- Floor of a robot's drive head; it sets the places of three arm drives. 80 a year.
- Datum: robot axis and top face. Arms point to 0, 120 and 240 degrees.
- Each drive: two M8 screws 96 mm apart and two 6 mm dowels 50 mm apart, centred 188 mm out and 27 mm aside. It pushes with 1.73 kN, or about 9 kN at its end stops.
- Each drive's wiper, a sector of 58 mm radius and 30 mm width, rocks through the plate about an axis 188 mm out and 45 mm up.
- Centre: gearbox with a 40 mm pilot and four M5 screws on a 54 mm square.
- Below: a casting on three M12 screws at 220 mm radius, at 60, 180 and 300 degrees, with two dowels.
- Under each drive: two end-stop buffers on M6 studs, 58 mm apart, centred 177 mm out.
- Round it: a sheet case, 616 x 656 mm inside, held by M6 screws from outside, half-way up the plate's edge. The eight in the two 613 mm edges also pass through four hangers, by which the whole robot hangs from the cell's frame.
- Electrical units and an M6 earth stud screw on top. Dry above, splashed below.

Three drives have to stand true to one another, so one flat plate carries them all, and the drives' holes are made in one jig. Tooling plate in 6061-T6 is flat as bought and weighs about 16 kg; steel would weigh three times that.

At 15 mm thick, an M8 thread has nearly two diameters of grip. An M6 thread in the edge keeps 4.5 mm of metal above and below it.

The plate is 613 x 653 mm, which leaves 1.5 mm all round for shims and sealant. At the top face the wiper is 2 x √(58² - 45²) = 73 mm long, so each slot is 76 x 32 mm: about 1 mm of room on every side, and little for water to enter by. In the slot's corners, rounded by 3.5 mm, the wiper has only 0.2 mm; routed with a 5 mm cutter, to 2.5 mm, they give it 0.6 mm. The outline and slots are routed, then the holes are drilled, reamed and tapped. Only the casting's two dowel holes wait: they are drilled and reamed with plate and casting centred on their bores and clamped together, and the two stay a pair.

The model, in CadQuery:

```python
"""Base plate. The robot's axis is z, and z = 0 is the underside; the top face, the brief's datum, lies at z = 15."""

import math
import cadquery as cq

SHIM_T = 1.5
ARM_ANGLES = (0, 120, 240)
PIVOT_R = 110
HEAD_W = 620
HEAD_D = 660
HEAD_Z = 1955
HEAD_T = 2
BASE_T = 15
BASE_Z = HEAD_Z + BASE_T
HEAD_EARTH_AT = (110, 270)
LEG_R = 2 * PIVOT_R
LEG_DOWEL_R = 17
PINION_AT = (188, 2015)
LIFT_BUFFER_R = 177
LIFT_BUFFER_SPAN = 58
WIPER_R = 58
WIPER_W = 30
WIPER_GAP = 1
SADDLE_T = 32
BRACKET_T = 20
BRACKET_BOLTS = 96
BRACKET_DOWELS = 50
GEARBOX_PILOT = 40
WIPER_REACH = round(math.sqrt(WIPER_R**2 - (PINION_AT[1] - BASE_Z) ** 2)) + WIPER_GAP
BASE_SLOT = (PINION_AT[0] - WIPER_REACH, PINION_AT[0] + WIPER_REACH, WIPER_W + 2 * WIPER_GAP, 3.5)
ROTARY_BOLTS = 54
DRIVE_XS, DRIVE_Y, DRIVE_SIZE = (-262, -200, -138, -76), 262, (50, 80, 170)
BOARD_AT = (215, -265)
BOARD_BOLTS = (90, 60)
SIDES = (-1, 1)
PITCH = {6: 1}  # ISO metric coarse
CLEAR = {12: 13.5}  # ISO 273 medium


def grid(w, h, centre=(0, 0)):
    """The corners of a rectangle; a side of 0 leaves two."""
    return sorted({(centre[0] + i * w / 2, centre[1] + j * h / 2) for i in SIDES for j in SIDES})


LEG_ANGLES = [a + 60 for a in ARM_ANGLES]
BASE_W, BASE_D = HEAD_W - 2 * (HEAD_T + SHIM_T), HEAD_D - 2 * (HEAD_T + SHIM_T)  # the gap to the case is sealed with silicone
BRACKET_Y = SADDLE_T / 2 + 1
HANGER_SCREW_XS = (HEAD_W / 2 - 38, HEAD_W / 2 - 22)
SIDE_SCREW_YS = (-110, 110)


def by_arm(points, angles=ARM_ANGLES):
    """Points (outward, sideways) of one arm's place, for all three arms."""
    turns = [(math.cos(math.radians(a)), math.sin(math.radians(a))) for a in angles]
    return [(x * c - y * s, x * s + y * c) for c, s in turns for x, y in points]


def tapped_blind(d, depth, points, plane):
    """A blind thread and the drilled hole under it."""
    core_depth = depth + math.ceil(2 * PITCH[d] + 0.5)
    thread = cq.Workplane(plane).pushPoints(points).circle(d / 2).extrude(depth)
    core = cq.Workplane(plane).pushPoints(points).circle((d - PITCH[d]) / 2).extrude(core_depth)
    return thread.union(core)


BRACKET_AT = (PINION_AT[0], BRACKET_Y + BRACKET_T / 2)
LIFT_BUFFERS = grid(0, LIFT_BUFFER_SPAN, (LIFT_BUFFER_R, 0))
DRIVE_SCREWS = [p for x in DRIVE_XS for p in grid(0, DRIVE_SIZE[1] + 16, (x, DRIVE_Y))]

plate = cq.Workplane("XY").box(BASE_W, BASE_D, BASE_T, centered=(True, True, False)).edges("|Z").fillet(4)

near, far, slot_w, slot_r = BASE_SLOT
slot = (
    cq.Workplane("XY")
    .box(far - near, slot_w, BASE_T, centered=(True, True, False))
    .edges("|Z")
    .fillet(slot_r)
    .translate(((near + far) / 2, 0, 0))
)
for angle in ARM_ANGLES:
    plate = plate.cut(slot.rotate((0, 0, 0), (0, 0, 1), angle))

plate = (
    plate.faces(">Z")
    .workplane(origin=(0, 0, BASE_T))
    .pushPoints([(0, 0)])
    .hole(GEARBOX_PILOT)
    .pushPoints(by_arm([(LEG_R, 0)], LEG_ANGLES))
    .hole(CLEAR[12])
    .pushPoints(by_arm(grid(BRACKET_BOLTS, 0, BRACKET_AT)))
    .hole(8)
    .pushPoints(by_arm(grid(BRACKET_DOWELS, 0, BRACKET_AT)))
    .hole(6)
    .pushPoints(by_arm([(LEG_R + LEG_DOWEL_R, 0)], LEG_ANGLES[::2]))
    .hole(6)
    .pushPoints(grid(ROTARY_BOLTS, ROTARY_BOLTS))
    .hole(5)
    .pushPoints(DRIVE_SCREWS)
    .hole(4)
    .pushPoints(grid(*BOARD_BOLTS, BOARD_AT))
    .hole(3)
    .pushPoints([HEAD_EARTH_AT, *by_arm(LIFT_BUFFERS)])
    .hole(6)
)

for s in SIDES:
    hanger_edge = cq.Plane(origin=(0, s * BASE_D / 2, BASE_T / 2), xDir=(1, 0, 0), normal=(0, -s, 0))
    side_edge = cq.Plane(origin=(s * BASE_W / 2, 0, BASE_T / 2), xDir=(0, 1, 0), normal=(-s, 0, 0))
    plate = plate.cut(tapped_blind(6, 16, [(k * x, 0) for x in HANGER_SCREW_XS for k in SIDES], hanger_edge))
    plate = plate.cut(tapped_blind(6, 16, [(y, 0) for y in SIDE_SCREW_YS], side_edge))

result = plate
```
